A 24 kg battery must slide out of a vehicle's side for service. Design what it rides on.

- Datum: the floor under the battery's middle; the door is toward −y.
- Battery: 280 x 380 mm, with a 3 mm foot plate and four 5.5 mm holes at x = ±120, y = ±200.
- Guides: inner faces at x = ±152.75, with lips 25.6 mm above the floor that reach in over the edges. Each has a slot 10 mm high at z = 14, its round ends centred at y = −110 and 110, for a travel stop.
- A rear stop stands at y = 235. The floor ends at y = −248.
- Floor threads M4 at x = ±115, y = −223 lock it.
- The battery must not tip out when drawn.
- Braking gives 0.2 g, about 50 N.
- 60 a year, dry indoors.

One laser-cut blank with two bends does the whole job: a shallow channel in 2.5 mm S235, zinc plated because paint would scrape off on the floor.

- It is 303.5 mm wide, 1 mm clear of each guide. Its 25 mm sides run 0.6 mm below the lips, which keep it from lifting.
- At 470 mm long it touches the rear stop and brings its front edge to the lock screws. Their holes are slots, 8 x 4.5 mm along the travel, to take up tolerance.
- Each side has a press nut at y = 110, z = 14. A screw head there runs in the guide's slot and stops the tray 220 mm out. The battery's middle is then at y = −220, still 28 mm inside the floor's edge, so it doesn't tip.
- Four 5 mm holes take pressed studs, so the battery is nutted from above.

CAD program (FreeCAD, mm):

```python
"""Battery tray."""

import FreeCAD as App
import Part
from FreeCAD import Vector

CLEAR = {3: 3.4, 4: 4.5, 5: 5.5, 6: 6.6, 8: 9.0, 10: 11.0}
PRESS_NUT = {4: (5.4, 7.9), 5: (6.4, 8.7)}  # hole and body, for sheet


class BATTERY:
    l = 380
    ear = 20
    pitch = 240


class TRAY:
    t = 2.5
    w = 296
    l = 470
    side = 25
    lock = 230
    lock_slot = 8
    travel = 220
    stop_z = 14


def grid(w, l, z=0):
    return [Vector(x, y, z) for x in sorted({-w / 2, w / 2}) for y in sorted({-l / 2, l / 2})]


def drill(piece, mouths, d, depth):
    """Cuts like holes in the piece. Each mouth is a point and the way out of the metal."""
    return piece.cut([Part.makeCylinder(d / 2, depth + 1, point + out, -out) for point, out in mouths])


def folded(half, side, l, t):
    """Channel of sheet t thick, bent at an inside radius of t."""
    points = [(-half, 0), (half, 0), (half, side), (half - t, side),
              (half - t, t), (-half + t, t), (-half + t, side), (-half, side)]
    section = Part.makePolygon([Vector(x, -l / 2, z) for x, z in points + points[:1]])
    channel = Part.Face(section).extrude(Vector(0, l, 0))
    for z, radius in ((t, t), (0, 2 * t)):
        bends = [e for e in channel.Edges if e.BoundBox.YLength > l / 2 and abs(e.CenterOfMass.z - z) < 0.01]
        channel = channel.makeFillet(radius, bends)
    return channel


def slot(center, length, width, height):
    """Slot along y, by its overall length."""
    r, s = width / 2, length / 2 - width / 2
    a, b, c, d = [center + Vector(x, y, 0) for x, y in ((r, -s), (r, s), (-r, s), (-r, -s))]
    outline = Part.Wire([
        Part.LineSegment(a, b).toShape(),
        Part.Arc(b, center + Vector(0, length / 2, 0), c).toShape(),
        Part.LineSegment(c, d).toShape(),
        Part.Arc(d, center - Vector(0, length / 2, 0), a).toShape(),
    ])
    return Part.Face(outline).extrude(Vector(0, 0, height))


def tray_locks(z):
    return [Vector(0, -TRAY.l / 2 + 12, 0) + m for m in grid(TRAY.lock, 0, z)]


def battery_studs(z):
    return [(m, Vector(0, 0, 1)) for m in grid(BATTERY.pitch, BATTERY.l + BATTERY.ear, z)]


TRAY_SIDE = TRAY.w / 2 + 1.5 * TRAY.t  # the outer face


def tray_stops():
    """The heads of two screws run in the guides' slots and stop the tray when it is drawn out."""
    return [(Vector(side * TRAY_SIDE, TRAY.travel / 2, TRAY.stop_z), Vector(side, 0, 0)) for side in (-1, 1)]


tray = folded(TRAY_SIDE, TRAY.side, TRAY.l, TRAY.t)
tray = tray.cut([slot(m, TRAY.lock_slot, CLEAR[4], TRAY.t) for m in tray_locks(0)])
tray = drill(tray, battery_studs(TRAY.t), 5, TRAY.t)
tray = drill(tray, tray_stops(), PRESS_NUT[5][0], TRAY.t)  # press nuts

result = tray.removeSplitter()
Part.show(result)
```
